A gripper on a robot's wrist is rolled by a small gearmotor beside the wrist body, and this part holds that motor. From the gripper's axis, the body's outer face lies at 29 mm. Its 7 mm wall has a window 30 mm wide, with M3 threads at 18.5 mm to either side of the middle. The motor's axis is parallel to the gripper's, at 36 mm. Its face has a Ø13 pilot and three M3 threads on Ø22, one pointing straight away from the body and two square to that. The pinion pushes sideways with up to 670 N, shared with a bush beyond it, and the motor reacts with 8 N·m. A sealed cover leaves 44 mm of width and 40 mm outward from the body. Fifty a year.

The gear mesh depends on the 36 mm between the axes, so the plate has to find its place on the body by itself. I give it a tongue 29.96 mm wide that enters the window by 5 mm, and shoulders that stop on the body's outer face. Even if the tongue took all 670 N, its 14 mm² of contact would see 48 MPa.

It is milled from 6 mm of 6061. Two M3 screws run through it edgewise into the body, and 6 mm leaves 1.3 mm beside their 3.4 mm holes. The 8 N·m pulls on one of them with 8 / 0.037 = 216 N.

A cutter can't leave a sharp inside corner, so a 2.5 mm hole at the root of each shoulder lets the faces meet. The outermost motor screw lies at 47 mm, and the plate has a 26 mm wide nose out to 52 mm to carry its head.

CAD program (CadQuery, mm):

```python
"""Roll motor plate."""

from math import cos, radians, sin
import cadquery as cq

CLEAR = {2: 2.4, 3: 3.4, 4: 4.5, 5: 5.5, 6: 6.6, 8: 9}
SLIP = 0.04  # the tongue's play in the window, off its width
ROLL_MOTOR = {"pilot": 13, "pcd": 22, "m": 3, "holes": (0, 90, 270)}
BODY_X = 29
ROLL_TEETH = 48
ROLL_PINION_TEETH = 24
ROLL_X = (ROLL_TEETH + ROLL_PINION_TEETH) / 2
EAR_Z, EAR_X, EAR_SCREW, MOTOR_WINDOW = (-26.5, -20.5), (24, 48, 52), 18.5, 15


def polar(r, angle):
    return r * cos(radians(angle)), r * sin(radians(angle))


def motor_holes(motor, middle=(0, 0)):
    return [(middle[0] + u, middle[1] + v) for u, v in (polar(motor["pcd"] / 2, a) for a in motor["holes"])]


EAR_SCREWS = [(side * EAR_SCREW, sum(EAR_Z) / 2) for side in (-1, 1)]


def make_roll_motor_plate():
    (tongue, seat, end), half, wing = EAR_X, MOTOR_WINDOW - SLIP / 2, EAR_SCREW + 3
    side = [(tongue, half), (BODY_X, half), (BODY_X, wing), (seat, wing), (seat, half - 2), (end, half - 2)]
    inner_corners = cq.selectors.BoxSelector((seat - 1, 1 - half, EAR_Z[0]), (seat + 1, half - 1, EAR_Z[1]))
    plate = (
        cq.Workplane("XY", origin=(0, 0, EAR_Z[0]))
        .polyline(side + [(x, -y) for x, y in side[::-1]])
        .close()
        .extrude(EAR_Z[1] - EAR_Z[0])
    )
    plate = plate.edges("|Z").edges(inner_corners).fillet(1.5)
    plate = plate.edges("|Z").edges(">X").fillet(2)
    plate = plate.edges("|Z").edges("<X").fillet(1)
    plate = (
        plate.faces(">Z")
        .workplane(origin=(0, 0, 0))
        .pushPoints([(ROLL_X, 0)])
        .hole(ROLL_MOTOR["pilot"])
        .pushPoints(motor_holes(ROLL_MOTOR, (ROLL_X, 0)))
        .hole(CLEAR[ROLL_MOTOR["m"]])
        .pushPoints([(BODY_X - 0.5, -half - 0.5), (BODY_X - 0.5, half + 0.5)])
        .hole(2.5)
    )
    return plate.faces(">X").workplane(origin=(0, 0, 0)).pushPoints(EAR_SCREWS).hole(CLEAR[3])


result = make_roll_motor_plate()
```
